- Carries a drone's autopilot so that rotor vibration doesn't reach its motion sensors.
- Four silicone balls, 10 mm in diameter and 0.3 N/mm each, stand at (±25, ±15) mm from the centre. Each has a button that snaps through a 5 mm hole and a groove for 1.2 mm sheet.
- The autopilot is 56 × 40 × 16 mm and weighs 40 g. It is held by a foam tape pad, 36 × 20 mm, at the centre.
- The rotors shake the frame at 62 Hz and above; the sprung mass should swing below 30 Hz.
- Sheltered under a hood, up to 40 °C.
- One per aircraft, 50 a year.

With such a small load, the plate needs only to be flat, stiff and matched to the balls. It is laser-cut from 1.2 mm 7075-T6, which fits their grooves, and anodised.

The middle is a 36 × 20 mm rectangle, exactly the tape's size. Two crossed bars, 10 mm wide with round ends, reach the four balls. Each 5 mm hole keeps 2.5 mm of metal round it for the button to bear on. The inner corners are rounded at 2.5 mm.

The plate weighs about 4 g, so the sprung mass is near 45 g. On 4 × 0.3 = 1.2 N/mm it swings at √(1,200/0.045)/2π = 26 Hz. At 62 Hz about a fifth of the frame's shake gets through, damping aside: 1/((62/26)² − 1) = 0.21.

The model, in OpenSCAD:

```openscad
// Autopilot plate.

$fn = 96;

SHEET = 1.2;
CORNER_R = 2.5;
TAPE = [36, 20, 2];
BALL_AT = [25, 15];
BALL_D = 10;
BALL_NECK = 5;

eps = 0.01;

function corners(x, y) = [[x, y], [-x, y], [-x, -y], [x, -y]];

// Slot centred on the origin, with one end's centre at the given point
module slot(at, d) {
    rotate(atan2(at[1], at[0]))
        hull()
            for (side = [-1, 1])
                translate([side * norm(at), 0])
                    circle(d = d);
}

module outline() {
    // Round the inner corners where the arms meet the tape pad
    offset(r = -CORNER_R)
        offset(delta = CORNER_R)
            union() {
                square([TAPE[0], TAPE[1]], center = true);
                for (i = [0, 1])
                    slot(corners(BALL_AT[0], BALL_AT[1])[i], BALL_D);
            }
}

module plate() {
    difference() {
        linear_extrude(height = SHEET)
            outline();
        for (at = corners(BALL_AT[0], BALL_AT[1]))
            translate([at[0], at[1], -eps])
                cylinder(h = SHEET + 2 * eps, d = BALL_NECK);
    }
}

plate();
```
